This is the lower shell half of a small pluggable connector; x runs toward the tip from the cage face, z up from the belly. The plug is 13.55 wide and 8.55 high, its tip at x 47.5, with an opening 11.9 wide underneath from x 37.1. The cage's sprung tongue holds it by a catch 2.65 long, 2.6 wide and 0.65 high, whose back is at x 2.5, with 90 N. Two plastic prongs, 1.4 wide, 0.6 thick and centred at y ±2.25, lie flush with the belly, tips at x 4.8; each has a heel inside it, 1.1 high and 0.5 long on top, with a 35 degree slope. Drawn back 2.5 mm, they must rise past the catch. A 1 mm card lies on z 2.25, 11.2 wide from x 14 to 34.5, then 9.2 to its edge at x 44.3. The upper half meets this one at z 5.3 and ends in a tongue 11.6 wide, z 6.2 to 7.25, reaching x 45.6. Behind the cage face both halves run back to x -11, this one down to z -0.4. There they clamp the cable's brass crimp sleeve, 6.0 across on z 4.7; its flange, 8.6 across with flats 6.4 apart, has its back at x -2.8. A cover below shuts in the prongs' stem, 2.9 wide, and two return springs, 1.5 across and 5.9 long from x -10.2, at y ±2.35. Two M1.6 screws at x -5, y ±4.9 pass through the cover and this half into the upper one; two pips on the cover, 1.2 across and 0.7 high, locate it at x -8.6, y ±4.9. A gasket of 0.05 steel sheet clasps the plug from the cage face to x 8.1, and its two barbs, 1.2 wide and 0.3 high, spring into the belly from x 6.2, at y 4.1 to 5.3 on each side. A label 18.6 long, 9 wide and 0.1 thick lies on the belly, its middle at x 19.4. Make 400,000 a year.

At 400,000 a year, a shape with a catch, ramps and a card seat belongs in a zinc die casting, nickel plated.

The catch is a fixed post, square at the back and sloped in front so that it lifts the cage's tongue on the way in. Its root covers 4.8 mm², so 90 N shears it at 19 MPa.

The prongs lie in grooves 0.7 deep, which leave the post on a solid land between them. Each groove has a pocket for the heel, with a 35 degree ramp at its rear. The heel tops the ramp after 1.6 mm, and the prongs then stand 1.0 out, 0.35 beyond the post, for the rest of the stroke.

The card drops into a rebate that holds its rear edge, sides and shoulders with about 0.05 of play. At the nose a bridge from x 44 spans the opening. Its underside is at z 7.45, so the upper half's tongue hooks under it with 0.2 of play. The card's edge reaches 0.3 under the bridge too, so the card is first slid forward beneath it, above the seam, and then drops.

The part in CadQuery (millimetres):

```python
"""SFP base."""

from math import radians, tan
import cadquery as cq

DRAFT, CORE_DRAFT, EDGE_R, POCKET_R = 0.6, 2, 0.45, 0.4
FIT, RUN = 0.05, 0.15  # play a side, of seats and of slides
CARD_Z = 2.25
FLOOR = 0.9
LABEL_T = 0.1
LABEL_R = 0.8
S_SPRING_L = 5.9
BRASS_T, BRASS_R, SEAT_SQUEEZE, SEAT_RELIEF = 0.4, 0.8, 0.08, 0.25  # the shells are drawn shut on the crimp sleeve
S_W = 13.55
S_H = 8.55
S_L = 47.5
S_BAY_X = 37.1
S_BAY_W = 11.9
S_TONGUE_W = 9.2
POST_X, POST_L, POST_W, POST_H = 2.5, 2.65, 2.6, 0.65
S_REAR = -11
S_SEAM = 5.3
S_SEAT = -0.4
S_AXIS = 4.7
S_NECK, S_RECESS, S_LAND_W = 8.2, 0.1, 7.9
S_SKIRT, S_BRIDGE_X, S_NOSE_BREAK = 1.3, 44, 0.8
S_BRIDGE_Z = 7.45
S_ROOM_W, S_WALL_X, S_LATCH_FLOOR = 9.8, 35.2, 2.5
S_CARD_REAR, S_CARD_STEP, S_CARD_W = 14, 34.5, 11.2
SCREW_HOLE = 1.8
SCREWS = [(-5, -4.9), (-5, 4.9)]
PIP_D = 1.2
PIP_H = 0.7
PIPS = [(-8.6, -4.9), (-8.6, 4.9)]
S_LABEL = (19.4, 18.6, 9)  # middle, length, width
CHANNEL_W, CHANNEL_FLOOR, CHANNEL_ROOF, SPRING_SEAT = 6.4, 0.7, -1.15, -10.2
STEM_W = 2.9
BAR_X = SPRING_SEAT + S_SPRING_L
PRONG_Y = 2.25
PRONG_TIP = 4.8
HEEL_L = 0.5
HEEL_H = 1.1
RAMP_ANGLE = 35
GASKET_T = 0.05
GASKET_LIP = 4.1
CLASP_BOTTOM = S_RECESS - GASKET_T / 2
BARB_X = 6.2
BARB_W = 1.2
BARB_H = 0.3
CRIMP_BORE = 5.2
CRIMP_X = -2.8
FLANGE_D = 8.6
FLANGE_FLATS = 6.4
CRIMP_D = CRIMP_BORE + 2 * BRASS_T


def block(x0, x1, width, z0, z1, draft=0, y=0, corner=0, edge=0):
    """A block that rises from z0 to z1 and narrows by its draft; corner rounds it in plan, edge along its far face (all round, with a corner)."""
    length, height = x1 - x0, abs(z1 - z0)
    if corner:
        plan = cq.Sketch().rect(length, width).vertices().fillet(corner).reset()
        if draft:
            inset = height * tan(radians(draft))
            far = cq.Sketch().rect(length - 2 * inset, width - 2 * inset).vertices().fillet(corner - inset).reset()
            part = cq.Workplane("XY").placeSketch(plan, far.moved(cq.Location((0, 0, height)))).loft()
        else:
            part = cq.Workplane("XY").placeSketch(plan).extrude(height)
    else:
        part = cq.Workplane("XY").rect(length, width).extrude(height, taper=draft)
    if edge:
        part = part.faces(">Z").edges(None if corner else "|X").fillet(edge)
    if z1 < z0:
        part = part.rotate((0, 0, 0), (1, 0, 0), 180)
    return part.translate(((x0 + x1) / 2, y, z0))


def pocket(x0, x1, width, z0, z1):
    """A cored room of a die casting."""
    return block(x0, x1, width, z0, z1, CORE_DRAFT, corner=POCKET_R + 0.4, edge=POCKET_R)


def profile(points, width, y=0):
    """An outline in x and z, extruded across the plug."""
    return cq.Workplane("XZ", origin=(0, y, 0)).polyline(points).close().extrude(width / 2, both=True)


def clamp_seat(x0, x1, d, z, seam):
    """An oval seat: it flattens a brass sleeve of diameter d, and leaves it room to spread, so that the seam shuts."""
    return (
        cq.Workplane("YZ", origin=(x0, 0, z))
        .ellipse((d + SEAT_RELIEF) / 2, (d - SEAT_SQUEEZE) / 2)
        .extrude(x1 - x0)
        .union(block(x0, x1, d + SEAT_RELIEF, seam, z))
    )


def label_recess(label):
    x, length, width = label
    return block(x - length / 2 - RUN, x + length / 2 + RUN, width + 2 * RUN, 0, LABEL_T, corner=LABEL_R + RUN)


def sfp_outside():
    """The solid outside of the base, with the neck that the gasket clasps."""
    return (
        block(S_REAR, 0, S_W, S_SEAM, S_SEAT, DRAFT)
        .union(block(-1, S_NECK + 1, S_W - 2 * S_RECESS, S_SEAM, S_RECESS, DRAFT, edge=EDGE_R))
        .union(block(S_NECK, S_L, S_W, S_SEAM, 0, DRAFT, edge=EDGE_R))
    )


def sfp_rooms():
    """What the shell leaves free: card room, wire passage, and the seat of the crimp sleeve."""
    flat = S_AXIS - (FLANGE_FLATS / 2 + FIT)
    return [
        pocket(S_NECK + 1, S_WALL_X, S_ROOM_W, S_SEAM, FLOOR),
        pocket(CRIMP_X, S_NECK + 3, CHANNEL_W - 0.2, S_SEAM, S_LATCH_FLOOR),
        pocket(CRIMP_X - BRASS_R - 0.2, -1, CRIMP_D + 1, S_SEAM, flat),
        block(CRIMP_X - RUN, CRIMP_X + 1.1, FLANGE_D + 0.4, S_SEAM, flat, CORE_DRAFT, corner=POCKET_R),
        clamp_seat(S_REAR - 1, CRIMP_X, CRIMP_D, S_AXIS, S_SEAM),
    ]


def sfp_bay():
    """Room for the host's connector."""
    return block(S_BAY_X, S_L + 1, S_BAY_W + RUN, 0, S_BRIDGE_Z, DRAFT)


def heel(gap):
    """Side view of the pocket and ramp for the heel on a prong's inner side."""
    x, z = PRONG_TIP - HEEL_L, CHANNEL_FLOOR
    return [(x - HEEL_H / tan(radians(RAMP_ANGLE)), z), (x, z + HEEL_H), (PRONG_TIP + gap, z + HEEL_H), (PRONG_TIP + gap, z)]


def stem_groove():
    return block(S_REAR, BAR_X, STEM_W + 2 * RUN, CHANNEL_FLOOR, CHANNEL_ROOF)


groove_w = CHANNEL_W - 2 * PRONG_Y
part = sfp_outside().union(block(-1, S_NECK + 1, S_LAND_W, 1, 0))
for side in (-1, 1):
    part = part.cut(block(BARB_X - RUN, S_NECK, BARB_W + 2 * RUN, 0, CLASP_BOTTOM + BARB_H + RUN, y=side * (GASKET_LIP + BARB_W / 2)))

# Nose: skirts beside the connector bay, and the bridge that the lid hooks under
part = (
    part.union(block(S_BRIDGE_X, S_L, S_W, S_SEAM, S_H, DRAFT, edge=EDGE_R))
    .cut(sfp_bay())
    .cut(profile([(S_BAY_X - 0.8, 0), (S_BAY_X + 0.2, S_SKIRT), (S_L - S_NOSE_BREAK, S_SKIRT), (S_L, S_SKIRT + S_NOSE_BREAK), (S_L, 0)], S_W + 1))
    .cut(profile([(S_L - S_NOSE_BREAK / 2, S_H), (S_L, S_H - S_NOSE_BREAK / 2), (S_L, S_H)], S_W + 1))
)

# Rooms, and the rebate that holds the card by its rear edge, sides and shoulders
for room in sfp_rooms():
    part = part.cut(room)
part = (
    part.cut(block(S_CARD_REAR - 1.5 * FIT, S_CARD_STEP + 1.5 * FIT, S_CARD_W + 3 * FIT, S_SEAM, CARD_Z, DRAFT))
    .cut(block(S_CARD_STEP, S_WALL_X, S_TONGUE_W + 1, S_SEAM, CARD_Z, DRAFT))
    .cut(block(S_WALL_X - 1, S_BAY_X + 1, S_TONGUE_W + 2 * RUN, S_SEAM, CARD_Z - RUN, DRAFT))
)

# Latch: channel, prong grooves with their ramps, and the post
part = part.cut(stem_groove()).cut(block(SPRING_SEAT, 0, CHANNEL_W, S_SEAT, CHANNEL_FLOOR))
for y in (-PRONG_Y, PRONG_Y):
    part = part.cut(block(0, PRONG_TIP + RUN, groove_w, S_SEAT, CHANNEL_FLOOR, y=y)).cut(profile(heel(RUN), groove_w, y))
post = (
    cq.Workplane("XY")
    .polyline([(POST_X, -POST_W / 2), (POST_X + 0.6, -POST_W / 2), (POST_X + POST_L, -0.3), (POST_X + POST_L, 0.3), (POST_X + 0.6, POST_W / 2), (POST_X, POST_W / 2)])
    .close()
    .extrude(-POST_H)
    .cut(profile([(POST_X + 1.2, -POST_H), (POST_X + POST_L, 0), (POST_X + POST_L, -POST_H)], POST_W))
)
screw_holes = cq.Workplane("XY").pushPoints(SCREWS).circle(SCREW_HOLE / 2).extrude(S_H, both=True)
pip_holes = cq.Workplane("XY", origin=(0, 0, S_SEAT)).pushPoints(PIPS).circle(PIP_D / 2 + FIT).extrude(PIP_H + RUN)
part = part.union(post).cut(label_recess(S_LABEL)).cut(screw_holes).cut(pip_holes)

result = part
```
